A narrow belt conveyor stands on a sheet-metal base at two places, and this part makes the connection at each. From the middle of the conveyor and the base's top, its two side plates have their inner faces at ±46 mm, their lower edges 2 mm up and one M6 clearance hole each 15 mm up, while the base has M6 nuts at ±15 mm under its 3 mm sheet; the belt's return run passes more than 70 mm up. If someone leans on the conveyor's front end with 500 N, the nearer support carries about 950 N, and we need twelve a year.

A solid block does the whole job: it spaces the side plates, holds them and spreads their load on the thin sheet. It is sawn from 6061 bar, 92 mm long to fit between the plates, 40 mm wide and 30 mm high, then drilled, tapped and anodised.

Two 6.6 mm holes at ±15 mm run straight down for screws into the base's nuts. Each end has an M6 thread at half height, 15 mm up, for the side plate's screw. These threads are 20 mm deep and stop 7.7 mm short of the upright holes.

The 950 N load is shared by the two side screws at 475 N each. On the sheet, 92 x 40 mm of contact makes the pressure only 0.3 MPa. The top is 30 mm up, so the screw heads stay well below the returning belt.

The model, in CadQuery:

```python
"""Infeed saddle."""

import cadquery as cq

CLEAR = {3: 3.4, 4: 4.5, 5: 5.5, 6: 6.6, 8: 9, 10: 11}  # clearance holes, ISO 273

INFEED_HALF = 46
SADDLE_H = 30

result = (
    cq.Workplane("XY")
    .box(2 * INFEED_HALF, 40, SADDLE_H, centered=(True, True, False))
    .faces(">Z")
    .workplane(centerOption="CenterOfMass")
    .pushPoints([(-15, 0), (15, 0)])
    .hole(CLEAR[6])
)

# Tapped holes have the thread's major diameter.
for side in ("<X", ">X"):
    result = result.faces(side).workplane(centerOption="CenterOfMass").hole(6, 20)
```
